A fixed seam between a robot's shoulder housing and its upper arm must be closed against dust and splashes (IP54), at 0 to 50 °C. The seam is a collar 131 mm across, lying between two shoulders 134 mm across that stand 13 mm apart. Eighteen countersunk M4 screws enter the collar radially, 5.7 mm from the housing's shoulder, with their heads 0.25 mm below its surface. Nothing turns here. The closing piece has to come off by hand whenever the screws must be reached, and go back on without glue. It can be slipped over the arm before the seam is joined. 800 are needed a year.

A closed rubber ring does the whole job: it grips by its own stretch, needs no clasp, and rolls aside for service. I mould it in NBR, which stands grease from the joints nearby.

The free bore is 129.7 mm, 1% under the collar, so it sits tight all round and covers the screw heads. To pass the 134 mm shoulder it stretches about 3%, which is easy by hand. It is moulded 13.3 mm wide for a 13 mm gap. The 1% stretch on the collar narrows it by about 0.07 mm, so both edges are pressed against the shoulders by about 0.23 mm in all, and that closes the seam.

The outside is moulded at 134 mm, which makes the wall about 2.2 mm. Stretched onto the collar, it stands roughly 0.6 mm proud of the shoulders. The section is a plain rectangle: nothing turns against it, so it needs no wiping lip.

The model, in CadQuery:

```python
"""Arm root band."""

import cadquery as cq

COLLAR_D = 134
COLLAR_HIGH = 12.5
BAND_THICK = 1.5
BAND_STRETCH, BAND_WIPE = 0.01, 0.3  # on the collar, and against the neighbour's face
SEAM_GAP = 0.5

collar_d = COLLAR_D - 2 * BAND_THICK
bore = (1 - BAND_STRETCH) * collar_d
top = COLLAR_HIGH + SEAM_GAP + BAND_WIPE

result = cq.Workplane("XY").circle(COLLAR_D / 2).circle(bore / 2).extrude(top)
```
